- Two of these per truck, 300 a year, one either side of the middle.
- Job: carry the fixed half of a rolling hose loop as a forklift's mast slides 600 mm forward.
- Datum: front face of the bulkhead, truck's middle plane, floor.
- The bulkhead is the only support. Up to four lines, 12 mm across at most, leave it 80 mm from the middle, banded one above the other at 14 mm, the lowest centred 110 mm above the floor. Their window in it spans 63 to 115 mm from the middle and 100 to 163 mm above the floor.
- The loop's bend, 52 mm in radius, has its centre 390 mm ahead of the bulkhead, and 690 mm at full reach.
- Inboard, moving plates reach 50 mm from the middle. Outboard, a moving tray with its top at 100 mm starts 110 mm from the middle.
- A cylinder pin limits the length to 510 mm.
- Load: under 20 N of hose. Indoors, with floor dust and some oil.

A floor and one inner wall are all the hoses need, because on the outer side they must roll across to the tray. Rolled angle has just that section, so the part is one saw cut and a filed end: 50 x 50 x 5 mm S235, 505 mm long, welded to the bulkhead by its end and powder coated. The weld runs along the outside of both legs, because the hoses' window opens inside them.

It stands from 56 to 106 mm off the middle, 6 mm clear of the moving plates and 4 mm from the tray. Its floor is level with the tray at 100 mm, so the bend meets no step.

As a cantilever it is stiff enough: its own 18 N and 20 N of hose bend it by less than 0.1 mm. Both legs are equal, so the same piece, turned a quarter about its length, serves either side.

The pin keeps it from following the bend all the way. At full reach the hoses run 185 mm past its end before they bend. There they lie over sawn edges, which would chafe them if left square, so the free end's edges are filed to a radius of 1 mm before coating.

CAD program (CadQuery, mm):

```python
"""Hose trough, as it stands on the +x side. The origin is on the bulkhead's front face, 56 mm from the middle plane and 95 mm above the floor; -y points ahead, z up."""

import cadquery as cq

BULK_Y = 1185
TROUGH_Y = 680
TROUGH_W = 50
TROUGH_T = 5
END_R = 1  # filed before coating: the hoses lie over the free end

trough = (
    cq.Workplane("XZ")
    .polyline([(0, 0), (TROUGH_W, 0), (TROUGH_W, TROUGH_T), (TROUGH_T, TROUGH_T), (TROUGH_T, TROUGH_W), (0, TROUGH_W)])
    .close()
    .extrude(BULK_Y - TROUGH_Y)
    .faces("<Y")
    .edges()
    .fillet(END_R)
)

result = trough
```
